This fixed axle holds a rear wheel's hub motor from the inboard side only. Positions are from the tyre's middle plane, outward positive, in mm. A 20 mm bearing sits at 24 to 38 and a 30 mm one at −37 to −24, with a 30 mm lip seal at −44 to −38. The stator's carrier, bore 28, sits at 0 to 23. The supporting boss, bore 25, runs from −46 to −74; a washer and an M20 × 1.5 lock nut, 23 long together, follow. Carrier and boss have keyways for 8 × 7 keys, 20 and 25 long. An 11 mm cable must run from the inboard end to the windings, just inboard of the carrier; a push-in rubber seal, 13 × 11, closes the bore round it at the inboard end. The wheel brings 736 N, 590 N sideways at 228 mm radius, and 100 N m of torque. Wet outside. 300 a year.

The cable decides the core: a 13 mm bore from the inboard end, opening through a slot 14 mm wide between the inner bearing and the carrier. Outboard of that the axle stays solid.

The hardest-worked section is the 25 mm shank at the boss's face. The moment is 590 N × 0.228 m + 736 N × 0.046 m = 168 N m, and the hollow section of about 1,420 mm³ takes it at about 120 MPa. Alloy steel 42CrMo4 leaves room for the notch of the keyway, whose floor is only 2 mm from the bore.

The shoulder at −46 is drawn against the boss by the nut. The torque key's flanks see about 160 MPa at 100 N m. A 36 mm collar separates the inner bearing from the carrier. The outer bearing's shoulder leaves 0.2 mm of end float.

The axle is turned in two chuckings, then keyways and slot are milled.

CAD program (FreeCAD, mm):

```python
"""Motor axle."""

import FreeCAD as App
import Part
from FreeCAD import Vector
from math import sqrt

REAR_TRACK = 692
OUTER_Y = 272
CLEVIS_REACH = 20
UPRIGHT_T = 8
CARRIER_Y = OUTER_Y + CLEVIS_REACH
MOTOR_Z = 24
AXLE_SHANK, AXLE_SHOULDER, AXLE_SEAT = 25, CARRIER_Y + UPRIGHT_T - REAR_TRACK / 2, 28
AXLE_BOSS_L = 28

BEARINGS = {6204: (20, 28.6, 47, 14), 6006: (30, 38, 55, 13), 6002: (15, 20.4, 32, 9)}  # bore, inner ring, outside, width
END_FLOAT = 0.2  # keeps a pair of bearings from being jammed endwise
KEY_W = 8
KEY_Z = (2, 22)
BOSS_END = AXLE_SHOULDER - AXLE_BOSS_L
SHANK_END = BOSS_END + 1
AXLE_END = BOSS_END - 26
TORQUE_KEY_Z = (SHANK_END + 1, AXLE_SHOULDER - 1)
CABLE_BORE = 13
CABLE_BORE_END = -10
CABLE_SLOT = (-22, -4)
CABLE_SLOT_FLOOR = -1
SHOULDER_R = 0.5


def polyline(points):
    """An open wire through (radius, z) points."""
    return Part.makePolygon([Vector(r, 0, z) for r, z in points])


def slot(width, z0, z1, start, end):
    """A round-ended slot along Z, from x = start to x = end."""
    r = width / 2
    a, b = Vector(start, -r, z0 + r), Vector(start, r, z0 + r)
    c, d = Vector(start, r, z1 - r), Vector(start, -r, z1 - r)
    wire = Part.Wire([
        Part.Arc(a, Vector(start, 0, z0), b).toShape(),
        Part.LineSegment(b, c).toShape(),
        Part.Arc(c, Vector(start, 0, z1), d).toShape(),
        Part.LineSegment(d, a).toShape(),
    ])
    return Part.Face(wire).extrude(Vector(end - start, 0, 0))


seat, step, bore, shank, journal = AXLE_SEAT / 2 + 0.02, MOTOR_Z - END_FLOAT, CABLE_BORE / 2, AXLE_SHANK / 2 - 0.015, BEARINGS[6006][0] / 2 + 0.005

# half section of (radius, z) points, with a fillet where the shank meets the shoulder
lower = [(bore, AXLE_END + 0.5), (bore + 0.5, AXLE_END), (9, AXLE_END), (10, AXLE_END + 1), (10, SHANK_END),
         (shank - 0.5, SHANK_END), (shank, SHANK_END + 0.5), (shank, AXLE_SHOULDER - SHOULDER_R)]
upper = [(shank + SHOULDER_R, AXLE_SHOULDER), (journal - 0.3, AXLE_SHOULDER), (journal, AXLE_SHOULDER + 1),
         (journal, -MOTOR_Z), (17.5, -MOTOR_Z), (18, 0.5 - MOTOR_Z), (18, 0), (seat, 0),
         (seat, step - 1), (seat - 0.5, step), (10.005, step), (10.005, MOTOR_Z + 13), (9.5, MOTOR_Z + 14),
         (0, MOTOR_Z + 14), (0, CABLE_BORE_END + 0.6 * bore), (bore, CABLE_BORE_END), lower[0]]
inset = SHOULDER_R * (1 - sqrt(0.5))
fillet = Part.Arc(
    Vector(shank, 0, AXLE_SHOULDER - SHOULDER_R),
    Vector(shank + inset, 0, AXLE_SHOULDER - inset),
    Vector(shank + SHOULDER_R, 0, AXLE_SHOULDER),
).toShape()
section = Part.Face(Part.Wire(polyline(lower).Edges + [fillet] + polyline(upper).Edges))
axle = section.revolve(Vector(0, 0, 0), Vector(0, 0, 1), 360)

axle = axle.cut(slot(CABLE_BORE + 1, *CABLE_SLOT, CABLE_SLOT_FLOOR, 20))  # the cable's way out to the windings
for d, ends in ((AXLE_SEAT, KEY_Z), (AXLE_SHANK, TORQUE_KEY_Z)):
    axle = axle.cut(slot(KEY_W, *ends, d / 2 - 4, 20))

result = axle
Part.show(result)
```
